A current-limiting resistor in a breaker pole is wound from bare nichrome wire. This is the core inside the winding: it sets the shape of the turns and takes up heat.

- Wire: 1.4 mm diameter, 13.5 turns at a pitch of 1.6 mm, with at least 0.8 m in the turns.
- The wound core goes into a cavity between two steatite shells. It has round ends, is 7.5 mm wide, 28.3 mm long and 24 mm high, and is open at top and bottom. The turns lie level, stacked up the height.
- The bare turns must not touch each other or shift.
- In a short circuit the wire receives about 2.6 kJ in 30 ms and could rise by 500 to 600 K.
- Up to 325 V peak lies across the winding.
- Annual need: 180,000.

The core touches bare wire that can reach about 500 °C, with some 24 V between neighbouring turns. Plastic would melt and metal would short the turns, so I use steatite.

Its section is a flat bar with round ends, 4.4 by 25.05 mm. With a layer of wire on each side, wound 0.05 mm clear of it, it measures 7.3 by 27.95 mm, which leaves 0.2 mm across the cavity and 0.35 mm along it. One turn is 2 × 20.65 + π × 5.9 = 60 mm long, so 13.5 turns hold 0.81 m. A core 0.4 mm thicker would not fit with its wire.

The round ends let the wire bend smoothly. The bar is 24 mm high, as the cavity is, and the turns take up 13.5 × 1.6 + 1.4 = 23 mm of that.

Ceramic cement holds the turns apart, so the core needs no grooves. Its section is then constant, and it can be extruded, cut and fired.

The length allows for firing. Fired steatite holds about ±1% at best, which is ±0.25 mm here. A core drawn at 25.2 mm could come out at 25.45 mm and measure 28.35 mm with its wire, 0.05 mm more than the cavity. At 25.05 mm the limits after firing are 24.8 and 25.3 mm: the longest core leaves 0.1 mm in all in a cavity of 28.3 mm, and the shortest still holds 0.80 m of wire. The shells are fired too, so a cavity drawn at 28.3 mm can come out at 28.0 mm, too short for the longest core. I therefore ask the shells' designer to draw it at 28.6 mm, which leaves at least 28.3 mm after firing.

It weighs about 7 g and takes up roughly 6 J/K, a little more than the wire itself.

The part in CadQuery (millimetres):

```python
"""Resistor former."""

import cadquery as cq

FORMER_T = 4.4
FORMER_FLAT = 20.65  # 25.05 over the round ends, 24.8 to 25.3 after firing
FORMER_Z = (68.4, 92.4)

result = (
    cq.Workplane("XY")
    .workplane(offset=FORMER_Z[0])
    .slot2D(FORMER_FLAT + FORMER_T, FORMER_T, 90)
    .extrude(FORMER_Z[1] - FORMER_Z[0])
)
```
